Behind a robot's elbow, a 1.2 kg servo motor drives the forearm by a toothed belt, and needs a carrier that sets the belt's tension. With the forearm's axis as origin, the motor (Ø50 pilot, M5 holes on Ø70 at 45° to x and y) stands 44.7 mm out toward -45° and needs 3 mm of adjustment along that line; three posts for M5 screws stand on Ø109 at 45°, 135° and 225°. The piece also holds a cable connector, by M4 screws from the elbow's side at (-14, 30) and (-14, 42), and, on the motor's side, a clip bracket by M3 screws at (12.5, 26) and (12.5, 38), whose leg passes through to the elbow's side at x = 5.5 to 19.5 and y = 8.5 to 14.5. Four cables run along the axis, and it must come off without unplugging them; a cover leaves x = ±63.5 and y = -63.5 to 58.5, the belt pulls up to 200 N, and 300 are wanted yearly.

Everything lies in one plane, so a flat plate cut by laser is enough. Its 6 mm of 6061 gives M5 threads more than one diameter; thinner sheet would need nuts behind it.

The plate is 116 x 116. A slot 27 wide runs in from the -x edge past the axis to x = 22, so the plate slides off sideways round the cables. The motor hole near (7, -7) would fall into that slot, and I leave it out: three M5 screws hold this small motor. Between the slot and the Ø50.3 pilot hole 7.6 mm remain.

For tension the whole plate moves. Its three post holes are slots 5.5 wide and 8.5 long, all pointing along -45°, which gives the 3 mm. The connector gets two 4.5 holes. The M5 and M3 holes are drilled and tapped in a jig after cutting.

The part in build123d (millimetres):

```python
"""Motor plate 4."""

import math
from typing import NamedTuple
from build123d import *

X, Y, Z = Vector(1, 0, 0), Vector(0, 1, 0), Vector(0, 0, 1)
CLEAR = {2: 2.4, 3: 3.4, 4: 4.5, 5: 5.5, 6: 6.6, 8: 9, 10: 11}
SHEET = 1.5


def polar(r, angle):
    return r * math.cos(math.radians(angle)), r * math.sin(math.radians(angle))


def circle(pcd, count, start=0):
    return [polar(pcd / 2, start + 360 * k / count) for k in range(count)]


def corners(us, vs):
    return [(u, v) for u in us for v in vs]


def rectangle(u, v, r=0):
    return [(u[0], v[0], r), (u[1], v[0], r), (u[1], v[1], r), (u[0], v[1], r)]


class Bolts(NamedTuple):
    m: int
    spots: list
    deep: float = 0  # of the thread that takes them


class Plug(NamedTuple):
    """Its cable leaves at the end of its length."""
    long: float
    wide: float
    high: float


class Servo(NamedTuple):
    side: float
    length: float
    flange: float
    notch: float
    pilot: float
    bolts: Bolts
    shaft: float
    shaft_length: float
    key: float
    end_screw: int
    sockets: list  # power with brake, and encoder
    plugs: tuple


POWER_PLUG = Plug(26, 17, 14)
ENCODER_PLUG = Plug(15, 11, 9)
SOCKET_HIGH = 2


def sockets(side, way, backs, aside=9, outlets=(Z, Z)):
    """The faces of a motor's two sockets, on one side and so far behind its flange; x is the way that the cable leaves."""
    return [Plane(way * (side / 2 + SOCKET_HIGH) + Z.cross(way) * u - Z * back, x_dir=out, z_dir=way) for u, back, out in zip((aside, -aside), backs, outlets)]


SERVO_3 = Servo(60, 144, 7, 11, 50, Bolts(5, circle(70, 4, 45), 11), 14, 30, 5, 5, sockets(60, X, (104, 130)), (POWER_PLUG, ENCODER_PLUG))
SERVO_4 = SERVO_3._replace(length=116, sockets=sockets(60, Y, (82, 104)))
BELT_PITCH = 3
BELT_TEETH = 65
PULLEY_TEETH = (30, 40)
PULLEY_D = [teeth * BELT_PITCH / math.pi - 0.76 for teeth in PULLEY_TEETH]
BELT_RUN, BELT_RISE = (BELT_TEETH - sum(PULLEY_TEETH) / 2) * BELT_PITCH / 2, (PULLEY_D[1] - PULLEY_D[0]) / 2
BELT_CENTRES = (BELT_RUN + math.sqrt(BELT_RUN ** 2 - 2 * BELT_RISE ** 2)) / 2
MOTOR4_WAY = -45
MOTOR4_AT = polar(BELT_CENTRES, MOTOR4_WAY)
MOTOR4_BOLTS = Bolts(5, [(MOTOR4_AT[0] + u, MOTOR4_AT[1] + v) for u, v in SERVO_3.bolts.spots if u > 0 or v < 0])  # the cables pass where a fourth would stand
PLATE4_Z, PLATE4_T, PLATE4_HALF, PLATE4_BACK, PLATE4_SLOT, TENSION = -56, 6, 62, 54, 12, 3  # its slot lets it off the cables
JOINER_AT = (-14, 36)
JOINER_BOLTS = Bolts(4, [(0, -6), (0, 6)], 7)
POSTS = Bolts(5, circle(109, 4, 45)[:3], 10)
PLATE4_BAY = (22, 15)  # the corner of that slot, where the clip's angle passes
PLATE4 = [(PLATE4_HALF, PLATE4_BACK, 10), (-PLATE4_BACK, PLATE4_BACK, 10), (-PLATE4_BACK, PLATE4_BAY[1], 3), (*PLATE4_BAY, 2), (PLATE4_BAY[0], 5, 5), (5, -PLATE4_SLOT, 10),
          (-PLATE4_BACK, -PLATE4_SLOT, 3), (-PLATE4_BACK, -PLATE4_HALF, 10), (PLATE4_HALF, -PLATE4_HALF, 3)]
P_CLIP_W = 11
P_CLIP_ARM = 13.5
CLIP4_AT = Vector(-1, 1, PLATE4_Z + PLATE4_T + 1 + P_CLIP_W / 2)
ANGLE_X = CLIP4_AT.X + P_CLIP_ARM
ANGLE_BOLTS = Bolts(3, corners([ANGLE_X], (26, 38)))


def path(points, closed=True):
    """Lines and arcs (start, [middle,] end) through corners (u, v) or (u, v, radius)."""
    spots, runs = [Vector(p[0], p[1]) for p in points], []
    for k, (point, at) in enumerate(zip(points, spots)):
        if len(point) < 3 or not point[2]:
            runs.append([at])
            continue
        a, b = (spots[k - 1] - at).normalized(), (spots[(k + 1) % len(spots)] - at).normalized()
        half = math.acos(a.dot(b)) / 2
        back = point[2] / math.tan(half)
        runs.append([at + a * back, at + (a + b).normalized() * (point[2] / math.sin(half) - point[2]), at + b * back])
    pieces = []
    for k, run in enumerate(runs):
        pieces += [tuple(run)] * (len(run) == 3)
        after = runs[(k + 1) % len(runs)][0]
        if (closed or k < len(runs) - 1) and (after - run[-1]).length > 1e-6:
            pieces.append((run[-1], after))
    return pieces


def sketch(points):
    return Face(Wire([Edge.make_line(*p) if len(p) == 2 else Edge.make_three_point_arc(*p) for p in path(points)]))


def spun(outside, inside=(), on=Plane.XY):
    """Half a section about the normal of a plane, and that axis: what revolve takes."""
    back = list(inside)[::-1] or [(0, outside[-1][1]), (0, outside[0][1])]
    return Plane(on.origin, x_dir=on.x_dir, z_dir=-on.y_dir) * sketch([*outside, *back]), Axis(on.origin, on.z_dir)


def prism(points, on, amount, **how):
    extrude(on * sketch(points), amount, dir=on.z_dir, **how)


def cut(profile, on, spots=((0, 0),)):
    """Takes a round profile of (radius, depth) out at each spot of a face, or of a list of faces."""
    half, axis = spun([(r, -deep) for r, deep in profile])
    tool = Solid.revolve(half, 360, axis)
    with Locations(*(on if isinstance(on, list) else [on])), Locations(*spots):
        add(tool, mode=Mode.SUBTRACT)


def through(on, spots, d, deep):
    cut([(d / 2, -1), (d / 2, deep + 1)], on, spots)


def hole_face(hole):
    if len(hole) == 3:
        return Face(Wire.make_circle(hole[2] / 2)).moved(Pos(*hole[:2]))
    u, v, w, long, angle = hole
    return sketch(rectangle((-long / 2, long / 2), (-w / 2, w / 2), w / 2)).moved(Pos(u, v) * Rot(0, 0, angle))


def plate(outline, holes=(), windows=(), thick=SHEET):
    prism(outline, Plane.XY, thick)
    for opening in [*map(hole_face, holes), *map(sketch, windows)]:
        extrude(opening, thick, dir=Z, mode=Mode.SUBTRACT)


PLATE4_HOLES = [(*MOTOR4_AT, SERVO_4.pilot + 0.3), *[(u, v, CLEAR[POSTS.m], CLEAR[POSTS.m] + TENSION, MOTOR4_WAY) for u, v in POSTS.spots],
                *[(JOINER_AT[0] + u, JOINER_AT[1] + v, CLEAR[JOINER_BOLTS.m]) for u, v in JOINER_BOLTS.spots]]

with BuildPart() as part:
    plate(PLATE4, PLATE4_HOLES, thick=PLATE4_T)
    for bolts in (MOTOR4_BOLTS, ANGLE_BOLTS):
        through(Plane.XY.offset(PLATE4_T), bolts.spots, bolts.m, PLATE4_T)

result = part.part
```
